A horizontal boom turns on two ball bearings in an aluminium hub. This piece closes the top of the hub and keeps the bearings' outer rings in.

Datum: the boom's axis, at the hub's top face. The hub is 98 mm across outside and 80 mm inside. The upper bearing's outer ring ends level with that face. Six M4 threads lie on an 89 mm circle. The bearing's inner ring, up to 61 mm across, stands still while the hub turns, and so does its locknut, which is 70 mm across and stands above the face.

A plastic boom cover rests on this piece. Its flat inside, about 120 mm across, lies 3 mm above the hub. Three of the six screws hold the cover too. The heads of the other three stand in 9 mm holes through the cover, and the locknut passes through a 74 mm hole in its middle.

The boom and all it carries, 30 kg, hang from the outer ring through this piece: 300 N. Indoor use, 20 a year.

Two neighbours squeeze the hole's size. It must clear the 70 mm locknut and still catch the 80 mm outer ring. At 74 mm it leaves 2 mm round the nut and laps the ring by 3 mm.

The cover sets the thickness at 3 mm. I laser-cut the ring from mild steel sheet and zinc plate it. Steel suits the job because the boom's weight passes through a narrow lip: 300 N, from screws on an 89 mm circle to a seat about 6 mm further in.

All six holes are alike at 4.5 mm. Three take the screws that hold the retainer for good, and the others wait for the cover, so the bearings stay shut in when the cover comes off.

The outside is 102 mm. That gives the cover a flat seat 14 mm wide.

The model, in CadQuery:

```python
"""Bearing retainer."""

import cadquery as cq

CLEAR = {2.5: 2.9, 3: 3.4, 4: 4.5, 5: 5.5, 6: 6.6, 8: 9, 10: 11}
HUB_D = 98
RETAINER_CIRCLE = 89
PAN_T = 3

result = (
    cq.Workplane("XY")
    .circle((HUB_D + 4) / 2)
    .circle(74 / 2)
    .extrude(PAN_T)
    .faces(">Z")
    .workplane(origin=(0, 0, PAN_T))
    .polarArray(RETAINER_CIRCLE / 2, 0, 360, 6)
    .hole(CLEAR[4])
)
```
